A servo motor's rotor core is 60 mm long and built from sheets, 1.2 million a year at 120 a motor. It sits on a 22.06 mm shaft with a 6 mm key whose top is 13.5 mm from the axis. Eight arc magnets a row, 29.5 mm long, 1.5 mm thick at their edges and with an inner radius of 16.8 mm, are glued round it in two rows, and a glass wrap begins at radius 18.25. The two rows must stand 7.5 degrees apart, to cancel the cogging against twelve stator teeth. Speed is up to 4,500 r/min and peak torque 7.1 N m.

One progressive die should serve both rows. I therefore set the eight poles 3.75 degrees off the keyway. Sixty sheets laid one way and sixty turned over then give the 7.5 degrees, with one key through all of them.

The sheet is 0.5 mm M400-50A; the field hardly changes in the rotor, so thinner and dearer sheet isn't needed. The core is 33.5 mm across. Between poles stands a rib 1 mm wide and 0.8 high, which places the magnets for gluing. It ends at radius 17.55, clear below the wrap. The bore is 22.1, a sliding fit that leaves room for adhesive. The keyway is 6.04 wide and reaches 13.8 mm from the axis, 0.3 over the key, with 0.25 radii in its corners; at least 2.6 mm of iron remains outside it.

The model, in OpenSCAD:

```openscad
// Rotor lamination.

$fn = 192;

KEY_W = 6;
KEY_TOP = 13.8;
POLES = 8;
SKEW = 7.5;
SHEET = 0.5;
CORE_D = 33.5;
CORE_BORE = 22.1;
POLE_RIB_W = 1;
POLE_RIB_H = 0.8;
CORNER_R = 0.25;
eps = 0.1;

// Points turned about the origin.
function turned(points, angle) =
    [for (p = points) [p.x * cos(angle) - p.y * sin(angle), p.x * sin(angle) + p.y * cos(angle)]];

function around(points, count) =
    [for (k = [0 : count - 1]) each turned(points, 360 * k / count)];

function arc(centre, radius, from, to) =
    let (steps = ceil($fn * (to - from) / 360))
    [for (i = [0 : steps]) let (a = from + (to - from) * i / steps) centre + radius * [cos(a), sin(a)]];

// The rotor lamination: a rib between each two poles, and the poles half the skew off the keyway,
// so that a sheet turned over gives the second row.
module core() {
    r = CORE_D / 2;
    half = 180 / POLES;
    foot = sqrt(r^2 - (POLE_RIB_W / 2)^2);
    seat = half - asin(POLE_RIB_W / 2 / r);
    tip = r + POLE_RIB_H - CORNER_R;
    side = POLE_RIB_W / 2 - CORNER_R;
    pole = arc([0.1 / cos(seat), 0], r - 0.1, -seat, seat);
    rib = concat(
        [[foot, -POLE_RIB_W / 2]],
        arc([tip, -side], CORNER_R, -90, 0),
        arc([tip, side], CORNER_R, 0, 90),
        [[foot, POLE_RIB_W / 2]]
    );
    rotate(SKEW / 2)
        polygon(around(concat(pole, turned(rib, half)), POLES));
}

module keyway() {
    offset(r = CORNER_R) offset(delta = -CORNER_R)
        translate([-KEY_W / 2 - 0.02, 9])
            square([KEY_W + 0.04, KEY_TOP - 9]);
}

linear_extrude(height = SHEET)
    difference() {
        core();
        circle(d = CORE_BORE);
        keyway();
    }
```
